- Encloses the encoder of a servo motor against water jets, and lets its cable out upward and forward.
- Datum: the rear bracket's back face, on the axis. The bracket is 80 mm square with recessed corners.
- Gasket on that face: 1 mm thick, to be squeezed to 0.8.
- M3 threads at (20.5, 33.5) and its quarter turns. At (−21.5, 35) and its quarter turns stand screw heads on 9 mm washers, 4.8 high, which stay outside the seal.
- Inside: a 67 mm cup with screws, 22.2 high; a cable socket opens upward 14 to 18 mm behind the datum.
- Cable: 8 mm, with a rubber collar of 10.5 and a ferrule of 9.6. Its lid needs a flat seat 30 wide and 19 long, with two M2.5 threads 20.6 apart, 9.3 from its front edge, and the cable midway between them.
- The cable may be pulled with 100 N.
- Room: 40 mm rearward, 65 above the axis.
- About 95 °C. 30,000 a year.

One moulding has to be housing, seal face and cable exit. PBT with 30% glass takes the heat and the screws' load, and a mould pays at 30,000 a year.

The box is 25.2 mm deep with walls of 2.2, and leaves 1.6 behind the inner screws. Stops 0.8 high round the four screws set the gasket's squeeze. The screws sit in counterbores over a 4 mm floor. Four notches, open to the sides, clear the neighbouring heads. Their edges lean by 3 degrees, so that the mould can shut on them.

A turret 30 wide carries the lid's seat, tilted by 25 degrees, so the cable leaves upward and forward. The seat is 4.4 thick and holds brass inserts 4 mm long, as threads in the plastic itself would wear. A well of 11.6 × 13.4 mm passes collar and ferrule. One slide forms seat and well; the slanted insert holes are drilled in a jig. The rest of the turret is cored out from behind.

The model, in CadQuery:

```python
"""Encoder cover.

z = 0 is its rim, 0.8 behind the datum. z runs rearward, y up, and x to the right as seen from behind.
"""

import math
import cadquery as cq

SIDE = 80
MOULD_DRAFT = 1
SHUT_DRAFT = 3  # at the edges of openings, where the mould's halves shut on each other
LOBE_AT = (21.5, 35)
LOBE_R = 5
RECESS_R = 5.5
FRAME_END_Z = 116
NOTCH_W = 9.8
NOTCH_DEEP = 5.3
M3_CLOSE = 3.2
STOP_D = 4.8  # bosses that pass through a gasket and limit its squeeze to a fifth
REAR_T = 7
REAR_Z = FRAME_END_Z + REAR_T
BODY_END_Z = 149
GASKET_GAP = 0.8
COVER_Z = REAR_Z + GASKET_GAP
COVER_LONG = BODY_END_Z - COVER_Z
COVER_INSET = 0.7
COVER_WALL = 2.2
COVER_EDGE = 1
COVER_SCREW_AT = (33.5, 20.5)
COVER_BORE = 6
COVER_FLOOR = 4
LOBE_WALL = 1.6
TURRET_W = 30
TURRET_FRONT = 44  # height of the seat's front edge
TURRET_BACK = 47.5
SEAT_SLOPE = 25
SEAT_LONG = 19
WELL = (11.6, 13.4)
BACK_POCKET = (11.6, 7.4, 7.6)  # width, height, depth
SIDE_POCKET = (5.2, 20.5)  # width, depth
SEAT_T = 4.4
LID_SCREW_X = 10.3
LID_ROW = 9.3
INSERT = (3.5, 4)


def tan(degrees):
    return math.tan(math.radians(degrees))


def polar(radius, degrees):
    return radius * math.cos(math.radians(degrees)), radius * math.sin(math.radians(degrees))


def turned(point, degrees):
    c, s = polar(1, degrees)
    return point[0] * c - point[1] * s, point[0] * s + point[1] * c


def pinwheel(point):
    return [turned(point, 90 * k) for k in range(4)]


TIE_SPOTS = pinwheel((-LOBE_AT[0], LOBE_AT[1]))
COVER_SPOTS = pinwheel(COVER_SCREW_AT[::-1])
SEAT = cq.Plane(origin=(0, TURRET_FRONT, 0), xDir=(-1, 0, 0), normal=(0, *polar(1, -SEAT_SLOPE)))  # the turret's sloping face, in the cover


def body_section(inset=0):
    """The square with recessed corners that frame, rear bracket and cover share."""
    half, recess = SIDE / 2 - inset, LOBE_AT[0] + LOBE_R - inset
    inner = recess + 1
    return (
        cq.Sketch()
        .rect(2 * half, 2 * recess)
        .rect(2 * recess, 2 * half)
        .clean()
        .vertices(cq.selectors.BoxSelector((-inner, -inner, -1), (inner, inner, 1)))
        .fillet(RECESS_R + inset)
        .reset()
        .vertices(">X or <X or >Y or <Y")
        .fillet(LOBE_R - inset)
    )


def drafted_body(inset, long, draft):
    """The body's section from z = 0 to long, narrowing by its draft."""
    end = body_section(inset + long * tan(draft)).moved(cq.Location(cq.Vector(0, 0, long)))
    return cq.Workplane("XY").placeSketch(body_section(inset), end).loft(ruled=True)


def rounded_rect(width, height, radius):
    return cq.Sketch().rect(width, height).vertices().fillet(radius)


def slot(spot, degrees, radius, long):
    """The outline of a slot with a round end at the spot, open outward."""
    return (
        cq.Workplane("XY", origin=(*spot, 0))
        .transformed(rotate=(0, 0, degrees))
        .moveTo(radius, 0)
        .lineTo(radius, long)
        .lineTo(-radius, long)
        .lineTo(-radius, 0)
        .threePointArc((0, -radius), (radius, 0))
        .close()
    )


def cover_room():
    """The cover's hollow, which leaves a wall round each notch and screw."""
    room = drafted_body(COVER_INSET + COVER_WALL, COVER_LONG - COVER_WALL, MOULD_DRAFT)
    for k in range(4):
        for spot, radius in ((TIE_SPOTS[k], NOTCH_W / 2), (COVER_SPOTS[k], COVER_BORE / 2)):
            room = room.cut(slot(spot, 90 * k, radius + LOBE_WALL, 8).extrude(COVER_LONG, taper=-MOULD_DRAFT))
    return room.faces(">Z").edges().fillet(COVER_WALL / 4)


def turret_well():
    """The cable's well, which goes straight down from the turret's seat into the cover."""
    return (
        cq.Workplane(cq.Plane(origin=(0, SIDE / 2 - 5, 0), xDir=(-1, 0, 0), normal=(0, 1, 0)))
        .pushPoints([(0, COVER_WALL + WELL[1] / 2)])
        .placeSketch(rounded_rect(*WELL, 1.5))
        .extrude(20, taper=-MOULD_DRAFT / 2)
    )


def turret_pockets():
    """The turret is cored out from the rear: behind the well, and on each side of it under the seat."""
    middle = SIDE / 2 - COVER_INSET + BACK_POCKET[1] / 2
    sides = (
        cq.Workplane("XY", origin=(0, 0, COVER_LONG))
        .pushPoints([(side * LID_SCREW_X, middle) for side in (-1, 1)])
        .placeSketch(rounded_rect(SIDE_POCKET[0], BACK_POCKET[1], 1))
        .extrude(-SIDE_POCKET[1], taper=MOULD_DRAFT)
    )
    above = cq.Workplane(SEAT).workplane(offset=-SEAT_T).rect(2 * SIDE, 2 * SIDE).extrude(SIDE)
    back = (
        cq.Workplane("XY", origin=(0, 0, COVER_LONG))
        .pushPoints([(0, middle)])
        .placeSketch(rounded_rect(*BACK_POCKET[:2], 1))
        .extrude(-BACK_POCKET[2], taper=MOULD_DRAFT)
    )
    return sides.cut(above).union(back)


def cover_reliefs():
    """Room for the heads of the rear bracket's screws, open to the sides."""
    reliefs = cq.Workplane("XY")
    for k, spot in enumerate(TIE_SPOTS):
        reliefs = reliefs.add(slot(spot, 90 * k, NOTCH_W / 2, NOTCH_W).extrude(NOTCH_DEEP - 0.5, taper=SHUT_DRAFT))
    return reliefs.combine()


def cover_moulding():
    run, rise = polar(SEAT_LONG, SEAT_SLOPE)
    body = drafted_body(COVER_INSET, COVER_LONG, MOULD_DRAFT).faces(">Z").edges().fillet(COVER_EDGE)
    turret = (
        cq.Workplane("YZ")
        .polyline([(SIDE / 2 - 3, 0), (TURRET_FRONT, 0), (TURRET_FRONT + rise, run), (TURRET_BACK, COVER_LONG), (SIDE / 2 - 3, COVER_LONG)])
        .close()
        .extrude(TURRET_W, both=True)
        .intersect(cq.Workplane("XY").rect(TURRET_W, 2 * SIDE).extrude(COVER_LONG, taper=MOULD_DRAFT))
    )
    counterbores = (
        cq.Workplane("XY", origin=(0, 0, COVER_FLOOR))
        .pushPoints(COVER_SPOTS)
        .circle(COVER_BORE / 2)
        .extrude(COVER_LONG, taper=-MOULD_DRAFT / 2)
    )
    # the other four lobes are cored out
    cores = (
        cq.Workplane("XY", origin=(0, 0, NOTCH_DEEP + LOBE_WALL))
        .pushPoints(pinwheel((-COVER_SCREW_AT[1], COVER_SCREW_AT[0])))
        .circle(COVER_BORE / 2)
        .extrude(COVER_LONG, taper=-MOULD_DRAFT / 2)
    )
    screws = cq.Workplane("XY", origin=(0, 0, -GASKET_GAP)).pushPoints(COVER_SPOTS)
    stops = screws.circle(STOP_D / 2).extrude(GASKET_GAP)
    screws = cq.Workplane("XY", origin=(0, 0, -GASKET_GAP)).pushPoints(COVER_SPOTS)
    holes = screws.circle(M3_CLOSE / 2).extrude(GASKET_GAP + COVER_FLOOR)
    return (
        body.union(turret)
        .cut(cover_room())
        .cut(turret_well())
        .cut(turret_pockets())
        .cut(cover_reliefs())
        .cut(counterbores)
        .cut(cores)
        .union(stops)
        .cut(holes)
    )


# for the inserts
insert_holes = (
    cq.Workplane(SEAT)
    .pushPoints([(side * LID_SCREW_X, LID_ROW) for side in (-1, 1)])
    .circle(INSERT[0] / 2)
    .extrude(-(SEAT_T + 0.5))
)

result = cover_moulding().cut(insert_holes)
```
